In a three-phase motor with twelve coils, one end of every coil meets at a common point. This conductor makes that connection. It stands in a plastic groove of 61 mm mean radius, 1.6 mm wide and 6 mm deep. Twelve enamelled wires, 1.25 mm thick, arrive radially from inside at 30 degree steps, 11 mm above the groove's floor; they are joined by resistance fusing, whose heat must stay off the plastic. Each coil carries up to 10.8 A for a short time. About 2,000 motors are built a year, one conductor in each.

Copper strip on edge fits the narrow groove and needs no joints along its length. At 2,000 a year a stamping die is hard to justify, so the flat blank is laser-cut with all its tabs, rolled to 61 mm radius and tinned.

The strip is 1.2 × 5 mm, or 6 mm². Currents of the three phases cancel round the ring, so a stretch carries about one coil's current: 10.8 / 6 = 1.8 A/mm².

Twelve forks, 5 mm wide, rise to 15 mm. Each has a slot 1.4 mm wide and 4 mm deep, with a chamfered mouth, so a 1.25 mm wire drops in and rests at 11 mm. That is 5 mm above the plastic, which gives the fusing electrodes room and keeps their heat away. The hoop covers 338 degrees and is left open.

The model, in CadQuery:

```python
"""Star ring."""

import math
import cadquery as cq

LEAD_IN = 0.5
SLOTS = 12
SLOT_ANGLE = 360 / SLOTS
TEETH = [k * SLOT_ANGLE for k in range(SLOTS)]
RING_RADII, RING_T, RING_H, RING_TAIL = {"U": 57, "Star": 61, "V": 65, "W": 73}, 1.2, 5, 2
FORK_W, FORK_H, FORK_SLOT_W, FORK_SLOT_L, FORK_ANGLE = 5, 15, 1.4, 4, 5
BLADE_W, BLADE_H, BLADE_TIP, BLADE_HOLE, BLADE_HOLE_H, BLADE_ANGLE = 9.5, 19, 1.2, 2, 13.5, 255  # IEC 61210 tab 9.5 x 1.2


def symmetric(*half):
    return [*[(-u, z) for u, z in half], *half[::-1]]


FORK = symmetric((FORK_W / 2, RING_H), (FORK_W / 2, FORK_H - LEAD_IN), (FORK_W / 2 - LEAD_IN, FORK_H), (FORK_SLOT_W / 2 + LEAD_IN, FORK_H),
                 (FORK_SLOT_W / 2, FORK_H - 2 * LEAD_IN), (FORK_SLOT_W / 2, FORK_H - FORK_SLOT_L))
BLADE = symmetric((BLADE_W / 2, RING_H), (BLADE_W / 2, BLADE_H - BLADE_TIP), (BLADE_W / 2 - BLADE_TIP, BLADE_H))
PHASES = "UVW"


def fork_angles(name):
    if name == "Star":
        return [tooth - FORK_ANGLE for tooth in TEETH]
    return [tooth + FORK_ANGLE for tooth in TEETH[PHASES.index(name)::len(PHASES)]]


def ring_layout(name):
    """The angle at which a ring starts, its arc, and its tabs as (angle from the start, outline)."""
    tabs = [(0, BLADE)] * (name in PHASES) + sorted(((angle - BLADE_ANGLE) % 360, FORK) for angle in fork_angles(name))
    before, after = (math.degrees((outline[-1][0] + RING_TAIL) / RING_RADII[name]) for _, outline in (tabs[0], tabs[-1]))
    start = tabs[0][0] - before
    return BLADE_ANGLE + start, tabs[-1][0] + after - start, [(angle - start, outline) for angle, outline in tabs]


def flat_ring(bore, outside, thickness):
    return cq.Workplane("XY").circle(outside / 2).circle(bore / 2).extrude(thickness)


name = "Star"

radius, (_, arc, tabs) = RING_RADII[name], ring_layout(name)
hoop = cq.Workplane("XY")
for angle, outline in tabs:
    tab = cq.Workplane("YZ", origin=(radius, 0, 0)).polyline(outline).close()
    if outline is BLADE:
        tab = tab.pushPoints([(0, BLADE_HOLE_H)]).circle(BLADE_HOLE / 2)
    hoop = hoop.union(tab.extrude(RING_T, both=True).rotate((0, 0, 0), (0, 0, 1), angle))
hoop = hoop.intersect(flat_ring(2 * radius - RING_T, 2 * radius + RING_T, BLADE_H))

band = (
    cq.Workplane("XZ")
    .moveTo(radius, RING_H / 2)
    .rect(RING_T, RING_H)
    .revolve(arc, (0, 0, 0), (0, 1, 0))
)

result = hoop.union(band)
```
